Under each motor of a drone is a pocket, 22.5 mm deep, that holds the speed controller. The lid closes it from below. Taking the motor's axis as the datum and outward along the arm as forward, the pocket's rim ends in an arc 40.5 mm ahead, is 56 mm across at its widest, 28 mm ahead, and meets the arm's collar 42 mm behind. M2.5 threads lie 25.6 mm ahead and 24 mm to each side, and 32.6 mm behind and 21 mm to each side. Four motor screws with 2.5 mm hex sockets stand in the pocket's roof on the diagonals, on a circle between 25 and 38 mm. The lid carries only the controller, under 100 g, and must let cooling air through. 1,800 are wanted yearly.

With under 100 g to carry, the lid can be a flat plate: 1.5 mm phenolic laminate, routed in one pass with all its openings. Its outline follows the rim, so no edge stands out to catch when the arm is handled. Four 2.7 mm holes take the M2.5 screws.

The openings do two jobs. Four diagonal slots, 3.2 mm wide, run between radii of 11 and 20 mm. They cover every motor circle from 25 to 38 mm, and a 2.5 mm hex key, 2.9 mm over its corners, passes through them to the motor's screws while the pocket is empty. Once the controller is in they serve as vents, together with a 13 mm hole on the motor's axis and an 11 mm square window 26 mm behind it. With a controller fitted, the lid and the controller have to come off before the motor's screws can be reached.

The model, in CadQuery:

```python
"""Mount lid."""

import cadquery as cq

M25, M3 = 2.5, 3
CLEAR = {M25: 2.7, M3: 3.2}
LID_T = 1.5
MOUNT_TIP = 40.5
MOUNT_SIDE = [(29.6, 24.4, 4.2), (29.4, 28.2, 1.6), (-28, 22.7, 4.2), (-33.5, 25.4, 2), (-37.2, 22, 4.2), (-39, 17.5, 4.2)]
COLLAR_D = 28
LID_SCREWS = [(x, s * y) for x, y in ((25.6, 24), (-32.6, 21)) for s in (-1, 1)]
LID_BACK, LID_BORE, LID_SLOT_R, LID_WINDOW_X, LID_WINDOW = -41.7, 13, (11, 20), -26, 11


def both_sides(half):
    """The corners of one side, then their mirror image about the x axis."""
    return [*half, *[(c[0], -c[1], *c[2:]) for c in reversed(half)]]


def nosed(side, tip, height):
    """A plate of two like sides, closed by an arc through tip on the x axis."""
    corners = both_sides(side)
    plate = (
        cq.Workplane("XY")
        .polyline([c[:2] for c in corners])
        .threePointArc((tip, 0), corners[0][:2])
        .close()
        .extrude(height)
    )
    for x, y, r in corners:
        plate = plate.edges(cq.selectors.NearestToPointSelector((x, y, height / 2))).fillet(r)
    return plate


window = cq.Sketch().rect(LID_WINDOW, LID_WINDOW).vertices().fillet(1.5)

result = (
    nosed([*MOUNT_SIDE, (LID_BACK, COLLAR_D / 2 + 1.5, 3.2)], MOUNT_TIP, LID_T)
    .faces(">Z")
    .workplane(origin=(0, 0, 0))
    .hole(LID_BORE)
    .polarArray(sum(LID_SLOT_R) / 2, 45, 360, 4)
    .slot2D(LID_SLOT_R[1] - LID_SLOT_R[0] + CLEAR[M3], CLEAR[M3])
    .cutThruAll()
    .pushPoints([(LID_WINDOW_X, 0)])
    .placeSketch(window)
    .cutThruAll()
    .pushPoints(LID_SCREWS)
    .hole(CLEAR[M25])
)
```
